When the right mop disc's motor reverses, this part must raise the disc; when it runs forwards, it must just go round with it. Heights are from the floor, in millimetres, round the spindle's axis.
- Sits on a one-way clutch, 16 across with eight 1.2 mm flutes, at z 31.1 to 36.5. The clutch's fixed shaft ends at 36.5. The spindle, 6 across, passes through.
- The spindle's cross pin is 3.06 thick and 22 long. Centre height: 40.7 mopping, 39.2 in a dip, 51.2 lifted.
- A driving fork of radius 8.4 turns inside, from z 38 up.
- The housing's bore is 11.75 in radius at z 30.7 and 12.15 at z 53.5, where a bearing closes it.
- Mopping is clockwise from above, at 180 rpm. The clutch holds against anticlockwise.
- Lifting load 8 N; 0.3 N m peak against the end of travel. Greased.
- 300,000 a year.

Both tips of the pin need lifting, so there are two equal ramps, half a turn apart, in the ring between fork and housing: radius about 8.7 to 11.2 mm. They rise anticlockwise.

The pin must float down 1.5 mm and climb 10.5, so each ramp covers 12 mm. I spread that over 135°. At a radius of 10 mm this is a 27° slope, and 8 N asks about 0.07 N m with friction, well under the 0.3 available. A longer ramp would be easier to climb, but the remaining 45° must hold a wall between the ramps. One side of that wall is pushed round when mopping; the other stops the pin at the top.

Acetal slides well on a steel pin and moulds in two halves, with the ramps formed from above. Below a 1.2 mm flange, a skirt of 2 mm wall grips the clutch with 0.08 mm of press, and eight ribs in its flutes keep it from slipping round.

The part in build123d (millimetres):

```python
"""Right lift cam."""

import math
from functools import cache
from build123d import *

def step(start, length, angle):
    return start[0] + length * math.cos(math.radians(angle)), start[1] + length * math.sin(math.radians(angle))


DRAFT = 1
TALL_DRAFT = 0.6
LIFT, LIFT_TURN, MOP_FLOAT = 10.5, 135, 1.5
SPINDLE_D = 6
CROSS_PIN_Z = 40.7
CROSS_PIN_D = 3
GUIDE_Z = (27, 36.5)
CLUTCH = (10, 16, 5.4)
CLUTCH_Z, CAM_FLOOR, CAM_R = GUIDE_Z[1] - CLUTCH[2], CROSS_PIN_Z - MOP_FLOAT - CROSS_PIN_D / 2, (8.7, 11.4)


def disc(d, x=0, y=0):
    with BuildSketch() as sketch:
        with Locations((x, y)):
            Circle(d / 2)
    return sketch.sketch


def outline(*corners):
    """A polygon through (x, y) or (x, y, fillet radius)."""
    area = sum(a[0] * b[1] - b[0] * a[1] for a, b in zip(corners, corners[1:] + corners[:1]))
    with BuildSketch() as sketch:
        Polygon(*[c[:2] for c in (corners if area > 0 else corners[::-1])], align=None)
        for x, y, *radius in corners:
            if radius and radius[0]:
                fillet(sketch.vertices().sort_by_distance((x, y, 0))[0], radius[0])
    return sketch.sketch


def rect(x0, x1, y0, y1, r=0):
    return outline((x0, y0, r), (x1, y0, r), (x1, y1, r), (x0, y1, r))


def prism(sketch, start, end, taper=DRAFT, on=Plane.XY):
    """The sketch drawn from one height to another, narrowing on its way by the taper."""
    way, solids = Vector(0, 0, math.copysign(1, end - start)), []
    for face in sketch.faces():
        solid = Solid.extrude(face.moved(Pos(0, 0, start)), way * abs(end - start))
        if taper:
            sides = [f for f in solid.faces() if abs(f.normal_at().Z) < 0.5]
            solid = solid.draft(sides, Plane((0, 0, start), z_dir=way), taper)
        solids.append(solid.moved(on.location))
    return solids[0] if len(solids) == 1 else Compound(solids)


def pocket(sketch, start, end, taper=DRAFT, on=Plane.XY):
    add(prism(sketch, start, end, taper, on), mode=Mode.SUBTRACT)


def turned(*corners):
    """A body of revolution about z through (radius, height) or (radius, height, fillet radius)."""
    section = outline(*corners)
    with BuildPart() as body:
        revolve(Plane.XZ * section, Axis.Z)
    return body.part.solid()


def lean(height, taper=TALL_DRAFT):
    return height * math.tan(math.radians(taper))


def clutch_flutes(d):
    return [disc(d, *step((0, 0), CLUTCH[1] / 2, 45 * k)) for k in range(8)]


@cache
def make_right_lift_cam():
    """Two ramps on the one-way clutch; z = 0 is the floor. Mopping, the cross pin lies along x, floats over the ramps' feet and pushes the cam round by its two walls.
    Reversed, the clutch holds the cam and the pin climbs: 27 degrees at a radius of 10 ask 0.07 N m for 8 N."""
    (inner, outer), r, rise = CAM_R, CROSS_PIN_D / 2 + 0.03, (LIFT + MOP_FLOAT) * 360 / LIFT_TURN
    foot, top = CROSS_PIN_Z - MOP_FLOAT - r / math.cos(math.atan(rise / (2 * math.pi * inner))), CROSS_PIN_Z + LIFT + 1
    with BuildPart() as cam:
        add(turned((0, CLUTCH_Z), (10, CLUTCH_Z), (10.1, GUIDE_Z[1]), (outer, GUIDE_Z[1]), (outer - 0.02, CAM_FLOOR), (0, CAM_FLOOR)))
        pocket(disc(CLUTCH[1] - 0.08) - clutch_flutes(1.2), CLUTCH_Z, GUIDE_Z[1], 0)
        pocket(disc(SPINDLE_D + 0.6), GUIDE_Z[1], CAM_FLOOR, 0)
        ring = turned((inner - 0.1, CAM_FLOOR - 0.6), (outer - 0.1, CAM_FLOOR - 0.6), (outer - 0.25, top), (inner + 0.05, top))
        section = Plane.XZ * rect(inner - 0.5, outer + 0.5, foot - rise / 2, foot).face()
        ramp = Solid.sweep(section, Wire([Edge.make_helix(rise, rise * (LIFT_TURN + 20) / 360, 10, center=(0, 0, foot))]), is_frenet=True)
        beside = lambda angle, side, z: Rot(0, 0, angle) * rect(0, 14, *sorted((side * (r - lean(z - CAM_FLOOR + 0.6)), side * 14)))
        with PolarLocations(0, 2):
            add(ramp & ring)
            add(prism(beside(LIFT_TURN, 1, CROSS_PIN_Z + LIFT) & beside(180, -1, CROSS_PIN_Z), CAM_FLOOR - 0.6, top, TALL_DRAFT) & ring)
    return cam.part


result = make_right_lift_cam()
```
